- Purpose: spread the load of four steel posts onto a pedestal's base plate, and let the frame be unbolted.
- Posts: 40 mm square steel tubes centred at (±65, ±72) mm from the pedestal's axis, fixed permanently.
- Base plate below: M10 threads at (±100, ±60) and (±30, ±100), and a Ø60 vent in the middle that has to stay open. Screw heads are 16 mm wide.
- The robot arm above tilts the frame with up to 400 N m for a moment, in any direction.
- The base plate is earthed through this part, up to the earth stud on one of the posts.
- Cover pillars, 14 mm across flats, stand at (±128, ±128).
- 150 a year, used indoors.

A flat plate with holes is quickest by laser, and S235 welds well to the posts. It is 230 mm square, which keeps it clear of the pillars, and has 12 mm corner radii.

The M10 heads stand at least 7 mm from the posts' faces, so there is room for the weld fillet.

Thickness follows from a post being pulled up beside its screw. Tilting toward a corner is worst: across the posts' 194 mm diagonal, 400 N m pulls one post with 2.06 kN. The nearest screws are 15 mm from the post's face: 2,060 × 15 / (40 × 10²/6) = 46 MPa at 10 mm thickness, far below the steel's 235. The eight holes are Ø11, for the welded frame's small errors. The underside stays free of paint to carry the earth, and a Ø60 hole continues the vent.

CAD program (FreeCAD, mm):

```python
"""Frame foot."""

import FreeCAD as App
import Part
from FreeCAD import Vector

CLEAR = {3: 3.4, 4: 4.5, 5: 5.5, 6: 6.6, 8: 9, 10: 11}  # ISO 273 medium
VENT_D = 60
FRAME_FOOT, FRAME_FOOT_T, FRAME_BOLTS = 230, 10, ((100, 60), (30, 100))


def mirrored(x, y):
    return [(x, y), (-x, y), (-x, -y), (x, -y)]


FRAME_HOLES = [hole for at in FRAME_BOLTS for hole in mirrored(*at)]

foot = Part.makeBox(FRAME_FOOT, FRAME_FOOT, FRAME_FOOT_T, Vector(-FRAME_FOOT / 2, -FRAME_FOOT / 2, 0))
corners = [e for e in foot.Edges if abs(e.CenterOfMass.z - FRAME_FOOT_T / 2) < 0.01]
foot = foot.makeFillet(12, corners)

holes = [Part.makeCylinder(VENT_D / 2, FRAME_FOOT_T)]
for x, y in FRAME_HOLES:
    holes.append(Part.makeCylinder(CLEAR[10] / 2, FRAME_FOOT_T, Vector(x, y, 0)))

result = foot.cut(holes)
Part.show(result)
```
